We need a spacer for the pivots of a hand-swung crane arm. It keeps the turning hub off the fixed ear.

Take the ear's face as zero. A fixed 30 mm pin rises from it. At 5 mm sits the inner ring of a spherical plain bearing, whose flat end face is 34.2 mm across. That ring stands still. The hub round it turns, its face also at 5 mm and its opening 47 mm wide. The bearing's outer ring starts 2 mm further in. These are the places at the lower pivot; at the upper one, counted from its own ear, ring and hub sit 1 mm further off, at 6 mm.

At the lower pivot the whole weight of arm and load passes through the spacer: 1.6 kN, and 1.8 kN in the load test. It has to slip over the pin by hand while the arm is held in place. Two per crane, 200 a year.

The spacer has to carry 1.8 kN on the narrow face of the bearing's inner ring and touch nothing that turns. Its outside is 36 mm, just over the ring's 34.2 mm, so the face is supported out to its rim, while 5.5 mm stays free to the hub's opening all round. Inside the chamfers the contact is about 175 mm², which gives 10 MPa.

The 30.2 mm bore slides over the pin without force. The 5 mm thickness fills the gap at the lower pivot and keeps the hub clear of the ear. At the upper pivot it leaves 1 mm free, so that the second spacer slides in above the arm without force and the weight rests on the lower one alone.

It is turned from C45 bar, bored and parted off, which keeps both faces square to the bore. Edges have 0.3 mm chamfers, so no burr holds it off its seat. Blackening protects it well enough indoors.

CAD program (build123d, mm):

```python
"""Pivot spacer."""

from build123d import *

PIN_D = 30
PIVOT_SPACER_D, PIVOT_SPACER_T = 36, 5


def outline(*corners):
    """A turned outline from (diameter, z) or (diameter, z, chamfer), as (radius, z)."""
    flat, points = [Vector(c[0] / 2, c[1]) for c in corners], []
    for k, corner in enumerate(corners):
        here, beside = flat[k], (flat[k - 1], flat[(k + 1) % len(flat)])
        points += [here + (p - here).normalized() * corner[2] for p in beside] if len(corner) > 2 else [here]
    return [(p.X, p.Y) for p in points]


def turned(*corners):
    with BuildPart() as part:
        with BuildSketch(Plane.XZ):
            Polygon(*outline(*corners), align=None)
        revolve(axis=Axis.Z)
    return part.part


bore = PIN_D + 0.2
d = PIVOT_SPACER_D
length = PIVOT_SPACER_T
edge = 0.3

result = turned((bore, 0, edge), (d, 0, edge), (d, length, edge), (bore, length, edge))
```
